Insulated terminals to DIN 46237 for 6, 2.5 and 1 mm² wire are crimped in one lower die, which may have to bear the press's full 25 kN at any one of three places: 8.5 mm in front of its centre, and 1 and 9.5 mm behind it. It stands on an adapter whose top is 10.85 mm wide and 32 mm long, with a lengthwise slot 4.5 mm wide and 17 mm deep and an M4 screw that crosses it 5.5 mm down. Measured from that top, the shut upper die's face comes to 8.5 mm, and its punches, 7.7, 5.9 and 4.7 mm wide, must leave crimps 4.4, 3.2 and 2.8 mm high, centred at 6 mm, though they may drift sideways by an estimated 0.12 mm; 300 dies a year.

Pressure in the smallest nest sets the steel: 25,000 N on 5 x 9 mm is 556 N/mm². I take O1 tool steel, mill and tap it soft, harden it and grind the tang. The tang is then drawn back to 40 HRC, so its thread isn't brittle.

The three nests are wire-eroded after hardening, so the quench can't distort them. They run right through the 9 mm width, which lets the wire pass and leaves room for the terminal on both sides.

They are 8, 6.2 and 5 mm wide. That gives each punch 0.15 mm a side, a little more than its drift. The floors lie 3.8, 4.4 and 4.6 mm above the adapter, with rounded corners to shape the sleeve, and the mouths are flared by 0.4 mm to lead the punches in.

The body is 32 mm long and 8.5 mm high, so the two dies just meet when shut. Its shoulders carry the middle nest's force on 4.5 x 32 mm, 174 N/mm² on average. The smallest nest lies only 6.5 mm from the die's end, so its force bears on about 3 x 6.5 = 19.5 mm of that length and peaks at the end: 2 x 25,000 / (4.5 x 19.5) = 570 N/mm². The adapter's 42CrMo4, quenched and tempered, yields at 750 or more and bears that. The tang, 4.46 mm thick and 10 mm deep, locates the die and takes its screw; reliefs at its root keep the corner clear.

The part in FreeCAD (millimetres):

```python
"""Lower die."""

import FreeCAD as App
import Part
from FreeCAD import Vector
from math import sin, tan

RIGHT = Vector(1, 0, 0)
RUN = 0.04
ROOT_R = 0.5  # inside corners of hardened pieces
LOWER_SLOT = (4.5, 17)
DIE_L = 32
DIE_W = 9
LOWER_DIE_H = 8.5
TANG_H = 10
TANG_CHAMFER = 3
DIE_SCREW_Z = 5.5
NESTS = [(-8.5, 8, 4.4), (1, 6.2, 3.2), (9.5, 5, 2.8)]
NEST_AXIS = 6
ROOT_RELIEF = 3


def rounded(corners):
    """A face through corners (x, y, z) or (x, y, z, radius)."""
    points, stops = [Vector(*c[:3]) for c in corners], []
    for k, corner in enumerate(corners):
        here = points[k]
        if len(corner) < 4:
            stops.append((here, None, here))
            continue
        radius = corner[3]
        back = (points[k - 1] - here).normalize()
        on = (points[(k + 1) % len(points)] - here).normalize()
        half = back.getAngle(on) / 2
        crown = here + (back + on).normalize() * (radius / sin(half) - radius)
        stops.append((here + back * (radius / tan(half)), crown, here + on * (radius / tan(half))))
    edges = []
    for k, (start, crown, end) in enumerate(stops):
        if (start - stops[k - 1][2]).Length > 1e-6:
            edges.append(Part.LineSegment(stops[k - 1][2], start).toShape())
        if crown is not None:
            edges.append(Part.Arc(start, crown, end).toShape())
    return Part.Face(Part.Wire(edges))


def die_blank(height, slot_w):
    """Its shoulders bear on the adapter at z = 0; the tang is tapped for the die screw."""
    tang = (slot_w - RUN) / 2
    root = tang - ROOT_R
    # the corners of the side grooves are rounded for the quench
    half = [
        (tang, -TANG_H),
        (tang, -ROOT_RELIEF),
        (root, -ROOT_RELIEF, ROOT_R),
        (root, 0, ROOT_R),
        (DIE_W / 2, 0),
        (DIE_W / 2, height),
    ]
    section = rounded([(x, DIE_L / 2, *rest) for x, *rest in mirrored(half)])
    blank = section.extrude(Vector(0, -DIE_L, 0))

    # lower end edges of the tang
    ends = [
        e for e in blank.Edges
        if abs(e.CenterOfMass.z + TANG_H) < 1e-4 and abs(abs(e.CenterOfMass.y) - DIE_L / 2) < 1e-4
    ]
    blank = blank.makeChamfer(TANG_CHAMFER, ends)
    return blank.cut(Part.makeCylinder(4 / 2, slot_w, Vector(-tang, 0, -DIE_SCREW_Z), RIGHT))


def mirrored(half):
    return [*half, *[(-x, *rest) for x, *rest in reversed(half)]]


die = die_blank(LOWER_DIE_H, LOWER_SLOT[0])
for y, width, height in NESTS:
    half, floor = width / 2, NEST_AXIS - height / 2
    flank = [(half, floor, height / 2), (half, LOWER_DIE_H - 0.4), (half + 0.4, LOWER_DIE_H)]
    nest = rounded([(-DIE_W, y + u, *rest) for u, *rest in mirrored(flank)])
    die = die.cut(nest.extrude(RIGHT * (2 * DIE_W)))

result = die
Part.show(result)
```
